- Turns the input of a hollow strain wave reducer that rolls a robot's forearm.
- Reducer input: flat face 54 mm across, 36 mm bore, six M4 threads on a 45 mm circle.
- A cable tube, 26.5 mm across, runs through the middle and turns only with the forearm.
- Driven by a 9 mm wide HTD 3M belt, its middle 5.5 mm behind the reducer's face, from a flanged motor pulley of 30 teeth. The motor must turn twice as fast as the reducer's input.
- Up to 2,900 rpm and 2.9 N m, with hard starts and stops.
- A motor plate stands 12.5 mm behind the reducer's face and comes within 28.2 mm of the axis.
- The belt must come off without taking the reducer apart. 300 a year.

Half the motor's speed means 60 teeth, which gives a rim of 56.5 mm. The belt pull at peak is 2.9 / 0.0286 = 100 N. That is light work, and the part is started and stopped all day at 2,900 rpm, so low inertia matters more than strength: 6061 aluminium, turned, with the grooves milled and then anodised against belt wear.

The toothed rim is 11 mm wide for the 9 mm belt and stops 1.5 mm short of the motor plate. I leave off flanges. Those on the motor pulley guide the belt, and the open side lets it slide off.

A 35.97 mm spigot, 5 mm long, centres the pulley in the reducer. Six 4.5 mm holes take the M4 screws, with about 2 mm of metal left to the tooth roots. The 29 mm bore clears the cable tube by 1.25 mm all round.

CAD program (build123d, mm):

```python
"""R2 pulley, for the forearm's roll. z runs along its axis toward the reducer, whose input face lies at z = 116.5."""

import math
from collections import namedtuple
from functools import cache
from build123d import *

LEAD_IN = 0.5
PLAY = 0.03  # off the shaft of a pilot
CLEAR = {3: 3.4, 4: 4.5, 5: 5.5, 6: 6.6, 8: 9, 10: 11, 12: 13.5, 16: 18.5}
R2_SEAT = 156
BELT_PITCH = 3
BELT_WIDTH = 6
BELT_LAND = 0.38
GROOVE_DEPTH, GROOVE_RADIUS, GROOVE_FLARE, TOOTH_TIP = 1.28, 0.91, 6, 0.28  # the HTD 3M groove
R2_PULLEY_TEETH = 60
R2_BELT_WIDTH = 9
R2_TAIL = -39.5
R2_INPUT_BOLTS = 45
R2_BORE = 36
AXES = {"X": Vector(1, 0, 0), "Y": Vector(0, 1, 0), "Z": Vector(0, 0, 1)}


def polar(radius, angle, centre=(0, 0)):
    return centre[0] + radius * math.cos(math.radians(angle)), centre[1] + radius * math.sin(math.radians(angle))


def circle_of(d, count, first=0, centre=(0, 0)):
    return [polar(d / 2, first + 360 * k / count, centre) for k in range(count)]


def across(axis, level):
    """The sketch plane square to an axis; its coordinates are the other two, in the order x, y, z."""
    return {"X": Plane.YZ.offset(level), "Y": Plane.XZ.offset(-level), "Z": Plane.XY.offset(level)}[axis]


def on(way, level, points=((0, 0),)):
    """A plane at each point of the face that lies at that level and looks that way."""
    base = across(way[1], level)
    return [Plane(base.from_local_coords(p), x_dir=base.x_dir, z_dir=AXES[way[1]] * (1 if way[0] == "+" else -1)) for p in points]


def outline(points):
    """A polygon; a third number rounds that corner."""
    with BuildSketch() as sketch:
        Polygon(*[p[:2] for p in points], align=None)
        for x, y, radius in (p for p in points if len(p) > 2 and p[2]):
            fillet(sketch.vertices().sort_by_distance((x, y, 0))[0], radius)
    return sketch.sketch


def disc(d, centre=(0, 0)):
    with BuildSketch() as sketch:
        with Locations(centre):
            Circle(d / 2)
    return sketch.sketch


def oblong(width, height, radius=0, centre=(0, 0)):
    with BuildSketch() as sketch:
        with Locations(centre):
            if 2 * radius >= height:
                SlotOverall(width, height)
            elif radius:
                RectangleRounded(width, height, radius)
            else:
                Rectangle(width, height)
    return sketch.sketch


def prism(sketch, axis, start, end, draft=0, edge=0):
    """A sketch extruded along an axis, with draft, and with its far edge rounded."""
    way = AXES[axis] * math.copysign(1, end - start)
    face = across(axis, start) * sketch.face()
    with BuildPart() as solid:
        extrude(face if face.normal_at().dot(way) > 0 else -face, abs(end - start), taper=draft)
        if edge:
            fillet(solid.faces().sort_by(Axis((0, 0, 0), way))[-1].edges(), edge)
    return solid.part


def spun(profile, axis="Z", centre=(0, 0)):
    """A profile of (radius, level) revolved about an axis."""
    place = on("+" + axis, 0, [centre])[0]
    with BuildPart() as solid:
        revolve(place * (Plane.XZ * outline(profile)), Axis(place.origin, place.z_dir))
    return solid.part


Cut = namedtuple("Cut", "kind name at size depth rough", defaults=(0,))


def drilled(name, at, d, depth):
    return Cut("drill", name, at, d, depth)


def pilot_hole(cut):
    """Diameter and full depth of the hole that is drilled for a cut."""
    if cut.kind == "tap":
        return round(cut.size[0] - cut.size[1] + 0.01, 1), cut.depth + 2 * cut.size[1]
    return (cut.size - (0.2 if cut.size < 13 else 0.5), cut.depth + cut.rough) if cut.kind == "ream" else (cut.size, cut.depth)


def pulley_d(teeth):
    return round(teeth * BELT_PITCH / math.pi - 2 * BELT_LAND, 2)


@cache
def pulley_plan(teeth):
    """Round-bottomed grooves with flared flanks and rounded tips."""
    rim = pulley_d(teeth) / 2
    with BuildSketch() as groove:
        with BuildLine():
            root = CenterArc((rim - GROOVE_DEPTH + GROOVE_RADIUS, 0), GROOVE_RADIUS, 90 + GROOVE_FLARE, 180 - 2 * GROOVE_FLARE)
            Polyline(root @ 1, root @ 1 + polar(2, -GROOVE_FLARE), root @ 0 + polar(2, GROOVE_FLARE), root @ 0)
        make_face()
    with BuildSketch() as notched:
        Circle(rim)
        add(groove.sketch, mode=Mode.SUBTRACT)
        fillet(notched.vertices().group_by(Axis.X)[-1], TOOTH_TIP)
    flanks = Wire(notched.edges().filter_by(lambda edge: edge.length < BELT_PITCH))
    low, high = sorted((flanks @ 0, flanks @ 1), key=lambda end: end.Y)
    pitch = [*flanks.edges(), Edge.make_three_point_arc(high, polar(rim, 180 / teeth), low.rotate(Axis.Z, 360 / teeth))]
    with BuildSketch() as plan:
        make_face([Rot(0, 0, 360 * k / teeth) * edge for k in range(teeth) for edge in pitch])
    return plan.sketch


def cutter(cut):
    """What one cut takes away, below z = 0."""
    if cut.kind == "teeth":
        return prism(disc(pulley_d(cut.size) + 2) - pulley_plan(cut.size), "Z", 0, -cut.depth)
    if cut.kind in ("face", "pocket", "slit", "mark"):
        return prism(oblong(*cut.size), "Z", 0, -cut.depth)
    if cut.kind in ("ring", "undercut"):
        return spun([(cut.rough / 2, 0), (cut.size / 2, 0), (cut.size / 2, -cut.depth), (cut.rough / 2, -cut.depth)])
    r = (cut.size[0] if cut.kind == "tap" else cut.size) / 2
    if cut.kind == "bore":
        return spun([(0, 0), (r + LEAD_IN, 0), (r, -LEAD_IN), (r, -cut.depth), (0, -cut.depth)])
    if cut.kind == "sink":
        return prism(disc(cut.size), "Z", 0, -cut.depth)
    d, depth = pilot_hole(cut)
    step = [(d / 2, -level) for level in sorted({cut.depth, depth})] if d < 2 * r else []
    return spun([(0, 0), (r, 0), (r, -cut.depth), *step, (0, -depth - 0.3 * d)])


def machine(cuts):
    if cuts:
        add([p.location * tool for cut, tool in zip(cuts, map(cutter, cuts)) for p in cut.at], mode=Mode.SUBTRACT)


Turned = namedtuple("Turned", "start outside inside cuts edge", defaults=((), (), 0.3))


def contour(start, steps, edge, outer):
    """The (radius, z) points of a row of steps, with their outer corners chamfered."""
    points, sign = [], 1 if outer else -1
    for k, (d, end, *lead) in enumerate(steps):
        for z, other, way in ((start, k - 1, 1), (end, k + 1, -1)):
            rise = sign * (d - steps[other][0]) / 2 if 0 <= other < len(steps) else math.inf
            corner = [(d / 2 - sign * edge, z), (d / 2, z + way * edge)] if edge and d and rise > 1.5 * edge else [(d / 2, z)]
            if lead and way > 0:
                corner = [(d / 2 - sign * lead[0] * math.tan(math.radians(25)), z), (d / 2, z + lead[0])]
            points += corner[::way]
        start = end
    return points


def turn(piece):
    inside = piece.inside or ((0, piece.outside[-1][1]),)
    add(spun(contour(piece.start, piece.outside, piece.edge, True) + contour(piece.start, inside, piece.edge, False)[::-1]))
    machine(piece.cuts)


def grooves(teeth, way, level, width=BELT_WIDTH + 1):
    return Cut("teeth", "Belt grooves", on(way, level), teeth, width)


R2_SLEEVE_D = 27
R2_INPUT_END, R2_PULLEY_WIDTH = R2_SEAT + R2_TAIL, R2_BELT_WIDTH + 2
R2_PULLEY = Turned(R2_INPUT_END - R2_PULLEY_WIDTH, ((pulley_d(R2_PULLEY_TEETH), R2_INPUT_END), (R2_BORE - PLAY, R2_INPUT_END + 5)), ((R2_SLEEVE_D + 2, R2_INPUT_END + 5),), [
    grooves(R2_PULLEY_TEETH, "-Z", R2_INPUT_END - R2_PULLEY_WIDTH, R2_PULLEY_WIDTH + 0.3),
    drilled("Screws", on("-Z", R2_INPUT_END - R2_PULLEY_WIDTH, circle_of(R2_INPUT_BOLTS, 6)), CLEAR[4], R2_PULLEY_WIDTH + 0.3)])
piece = R2_PULLEY

with BuildPart() as turned:
    turn(piece)

result = turned.part
```
